Most of a welding machine's switchgear is wired on one removable carrier outside its cabinet, and then goes in through a door opening 360 mm wide and 480 mm high. Inside, it is screwed to four M6 bosses at ±155 mm across and ±215 mm up and down from its middle. It carries about 6 kg. Three rails, 245 mm long, are each held by two M4 screws 220 mm apart; their middles lie 37.5 mm to the right, at heights of +160, 0 and −160 mm. To the left, at −128 mm, sit a transformer (four M4 on 56 × 84 mm, at height +160 mm) and an inverter (four M4 on 56 × 148 mm, at height 0). Only the front can be reached once it is fitted, and its metal must be earthed. The annual quantity is 200.

Since nobody can reach behind the fitted carrier, every M4 screw needs a nut that stays in the sheet. I provide 14 holes of 5.4 mm for self-clinching nuts: six for the rails, and four each for transformer and inverter. A unit can then be changed from the front.

The sheet is 340 × 460 mm, which leaves 10 mm on every side in the door opening. It stays flat: at 2 mm it holds 6 kg between four bosses, and the rails stiffen it across.

Galvanised DX51D needs no coating, so the bare zinc makes contact for the earth under each screw.

The outline and the four 8 mm boss holes are laser-cut; those holes give the M6 screws 1 mm of room to each side for the welded bosses. The nut holes are drilled.

CAD program (FreeCAD, mm):

```python
"""Mounting panel."""

import FreeCAD as App
import Part
from FreeCAD import Vector


def square(x, y=None):
    """The four corners of a centred hole pattern."""
    return [(a * x, b * (y or x)) for a, b in ((1, 1), (-1, 1), (-1, -1), (1, -1))]


class CLINCH:  # self-clinching nut M4
    shank = 5.4


class PANEL:
    w = 340
    high = 460
    t = 2
    bosses = square(155, 215)
    rail_x = 37.5
    rows = (160, 0, -160)
    unit_x = -128


RAIL_SCREWS = [(PANEL.rail_x + side * 110, row) for row in PANEL.rows for side in (-1, 1)]
INVERTER_SCREWS, TRANSFORMER_SCREWS = square(28, 74), square(28, 42)
PANEL_SCREWS = RAIL_SCREWS + [
    (PANEL.unit_x + x, row + y)
    for row, holes in zip(PANEL.rows, (TRANSFORMER_SCREWS, INVERTER_SCREWS))
    for x, y in holes
]

panel = Part.makeBox(PANEL.w, PANEL.high, PANEL.t, Vector(-PANEL.w / 2, -PANEL.high / 2, -PANEL.t))
corners = [e for e in panel.Edges if abs(e.Length - PANEL.t) < 1e-6]
panel = panel.makeFillet(4, corners)

holes = [Part.makeCylinder(4, PANEL.t, Vector(x, y, -PANEL.t)) for x, y in PANEL.bosses]
holes += [Part.makeCylinder(CLINCH.shank / 2, PANEL.t, Vector(x, y, -PANEL.t)) for x, y in PANEL_SCREWS]

result = panel.cut(holes)
Part.show(result)
```
